Cover the front half of a running robot's chest, back to a rear shell that meets it at the body's middle. Heights are from the pelvis top; the other zeros are the body's centre planes. The frame stands between a shelf at 115 mm and a deck at 428. M3 threads face forward at 78 mm ahead, 78 mm to each side, height 126, and upward in the deck 40 mm ahead, 58 mm to each side. A 108 mm neck flange sits centrally on the deck, with a camera bracket ahead of it, 56 mm wide: its foot stands 56 to 68 mm forward, and from there it runs ahead 4 mm above the deck. Shoulder mounts, 101 mm across, leave the frame 82 mm out at height 358, rising 15 degrees. Separate panels close the lower sides up to 300 mm. A light fairing, up to 208 mm wide, covers the front from height 128 to above the deck. It is screwed on from inside at heights 185 and 335, 52 mm to each side, and feeds cooling air. Make 50 yearly, for sun and rain.

Fifty large shells a year don't pay for a mould, so this one is printed in ASA. Walls are 2.4 mm, with a 3 mm roof that lies on the deck and takes two screws.

The body widens from 200 mm at the foot to 218 mm at height 300. The openings follow the neighbours closely: 109 mm for the neck flange, 102.5 mm for each shoulder mount, and a notch in the roof for the camera bracket. The lower sides are cut away for the panels.

Inside, 12 mm columns run to the two lower frame screws, so tightening them doesn't dent the wall, and 10 mm bosses back the fairing's four. Thirteen slots, 6 mm high, let the fairing's air through to the electronics. Five triangular openings stand on each side of them. The rear edge stops 0.2 mm short of the middle for the seam.

CAD program (build123d, mm):

```python
"""Front shell."""

import math
from functools import cache
from build123d import *

SHOULDER_Y, SHOULDER_Z, SHOULDER_RISE = 182, 385, 15
CLEAR = {2: 2.4, 2.5: 2.9, 3: 3.4, 4: 4.5, 5: 5.5, 6: 6.6}
COUNTERBORE = {2: 4.3, 2.5: 5.1, 3: 6.2, 4: 7.8, 5: 9.5, 6: 11}
CUT, KEEP = Mode.SUBTRACT, Mode.INTERSECT
HANGING = (Align.CENTER, Align.CENTER, Align.MAX)


def polar(r, angle, centre=(0, 0)):
    return centre[0] + r * math.cos(math.radians(angle)), centre[1] + r * math.sin(math.radians(angle))


def grid(us, vs):
    return [(u, v) for u in us for v in vs]


def both(v):
    return -v, v


def disc(d, *centres):
    with BuildSketch() as s:
        with Locations(*(centres or [(0, 0)])):
            Circle(d / 2)
    return s.sketch


def plate(u0, u1, v0, v1, r=0):
    with BuildSketch() as s:
        with Locations(((u0 + u1) / 2, (v0 + v1) / 2)):
            RectangleRounded(abs(u1 - u0), abs(v1 - v0), r) if r else Rectangle(abs(u1 - u0), abs(v1 - v0))
    return s.sketch


def figure(points, r=0):
    """A polygon with its corners rounded."""
    if sum(a[0] * b[1] - a[1] * b[0] for a, b in zip(points, points[1:] + points[:1])) < 0:
        points = points[::-1]
    with BuildSketch() as s:
        Polygon(*points, align=None)
        if r:
            fillet(s.vertices(), r)
    return s.sketch


def belt(*wheels):
    """The outline of a belt laid anticlockwise round circles (u, v, r); one of negative radius presses on it from outside."""
    spans = []
    for (u0, v0, r0), (u1, v1, r1) in zip(wheels, wheels[1:] + wheels[:1]):
        way = math.degrees(math.atan2(v1 - v0, u1 - u0) - math.acos((r0 - r1) / math.hypot(u1 - u0, v1 - v0)))
        spans.append((way, polar(r0, way, (u0, v0)), polar(r1, way, (u1, v1))))
    with BuildSketch() as s:
        with BuildLine():
            for (u, v, r), before, after in zip(wheels, spans[-1:] + spans, spans):
                wrap = (after[0] - before[0]) % 360 - 360 * (r < 0)
                ThreePointArc(before[2], polar(r, before[0] + wrap / 2, (u, v)), after[1])
                Line(after[1], after[2])
        make_face()
    return s.sketch


def slot(a, b, width):
    return belt((*a, width / 2), (*b, width / 2))


def slab(sketch, axis, a, b, mode=Mode.ADD, at=Location()):
    """Extrudes a sketch along an axis from a to b. It is drawn in (y, z), (x, z) or (x, y)."""
    low, high = sorted((a, b))
    plane = {"x": Plane.YZ.offset(low), "y": Plane.XZ.offset(-high), "z": Plane.XY.offset(low)}[axis]
    place = at * plane.location
    return extrude(place * sketch, high - low, dir=Plane(place).z_dir, mode=mode)


def seats(way, level, points):
    """Places on a face that looks along way ("+x" to "-z"), each with its Z out of the face."""
    sign, k = int(way[0] + "1"), "xyz".index(way[1])
    normal = [sign * (i == k) for i in range(3)]
    return [Plane((*p[:k], level, *p[k:]), (0, 0, 1) if k == 0 else (1, 0, 0), normal).location for p in points]


def seat(way, level, point=(0, 0), clock=0):
    return seats(way, level, [point])[0] * Rot(0, 0, clock)


def raised(places, by):
    return [p * Pos(0, 0, by) for p in places]


def holes(places, d, depth):
    with Locations(*places):
        Cylinder(d / 2, depth, align=HANGING, mode=CUT)


def screw_holes(places, size, grip, sunk=0):
    """Clearance holes under the heads' seats, and counterbores above them."""
    holes(places, CLEAR[size], grip)
    if sunk:
        holes(raised(places, sunk), COUNTERBORE[size], sunk)


BASE_Y = 100
BAY_HEIGHT = 107
SHELF_T = 8
SHELF = BAY_HEIGHT + SHELF_T
FRAME_Y = 78
FRAME_X = 78
DECK = 420
DECK_T = 8
DECK_TOP = DECK + DECK_T
SHELL_SCREW_Z = 126
SHOULDER = Pos(0, SHOULDER_Y, SHOULDER_Z) * Rot(SHOULDER_RISE, 0, 0)
YOKE_BASE = 66
SHOULDER_DRIVE = SHOULDER * seat("+y", -YOKE_BASE, clock=90)
NECK_FLANGE = 108
SHELL_TOP_SCREWS = grid((-58, 40), both(58))
SHELL_WALL = 2.4
SHELL_TOP = DECK_TOP + 3
TORSO_ROWS = [(SHELF + 0.5, -90, 90, 100, 7), (300, -96, 102, 109, 22), (360, -96, 102, 103, 22), (SHELL_TOP, -84, 80, 89, 16)]  # z, rear, front, half width, corner
POD_SCREWS = [seat("-x", x, (y, z)) for x, z in ((89, 185), (96, 335)) for y in both(52)]


@cache
def torso_body(wall=0.0):
    with BuildPart() as p:
        for k, (z, rear, front, half, corner) in enumerate(TORSO_ROWS):
            with BuildSketch(Plane.XY.offset(DECK_TOP if wall > 0 and k == len(TORSO_ROWS) - 1 else z)):
                add(plate(rear + wall, front - wall, *both(half - wall), corner - wall))
        loft(ruled=True)
    return p.part


def shell_screws(side):
    return seats("+x" if side > 0 else "-x", side * (FRAME_X + 6), grid(both(FRAME_Y), [SHELL_SCREW_Z]))


def panel_outline(gap=0.0):
    (bottom, *_), (top, *_) = TORSO_ROWS[:2]
    return figure([(-82 - gap, bottom), (82 + gap, bottom), (78 + gap, top + gap), (-78 - gap, top + gap)])


def torso_half(side):
    """The features that the front (1) and the back (-1) shell share."""
    add(torso_body())
    add(torso_body(SHELL_WALL), mode=CUT)
    for h in shell_screws(side):
        add(slab(disc(12), "z", -6, 40, Mode.PRIVATE, h) & torso_body(1.0))
    slab(plate(0.2 * side, 150 * side, -150, 150), "z", 0, 500, KEEP)
    for s in both(1):
        slab(panel_outline(0.5), "y", s * (BASE_Y - 6), s * 150, CUT)
    screw_holes(shell_screws(side), 3, 6, 30)
    screw_holes(seats("+z", SHELL_TOP, SHELL_TOP_SCREWS), 3, 3)
    holes([Pos(0, 0, SHELL_TOP)], NECK_FLANGE + 1, 3)
    holes([SHOULDER_DRIVE, Rot(0, 0, 180) * SHOULDER_DRIVE], 102.5, 45)


with BuildPart() as p:
    torso_half(1)
    for s in both(1):
        for k in range(5):
            z, (root, tip) = 385 - 33 * k, (62, 88) if k % 2 else (86, 60)
            slab(figure([(root * s, z + 22), (root * s, z - 22), (tip * s, z)], 3), "x", 78, 120, CUT)
    for z in range(220, 391, 14):  # air from the fairing
        slab(slot((-34, z), (34, z), 6), "x", 60, 120, CUT)
    slab(plate(0, 69, -29, 29), "z", DECK_TOP - 1, SHELL_TOP, CUT)
    for h in POD_SCREWS:
        add(slab(disc(10), "z", -20, 0, Mode.PRIVATE, h) & torso_body(1.0))
    screw_holes(POD_SCREWS, 3, 20)

result = p.part
```
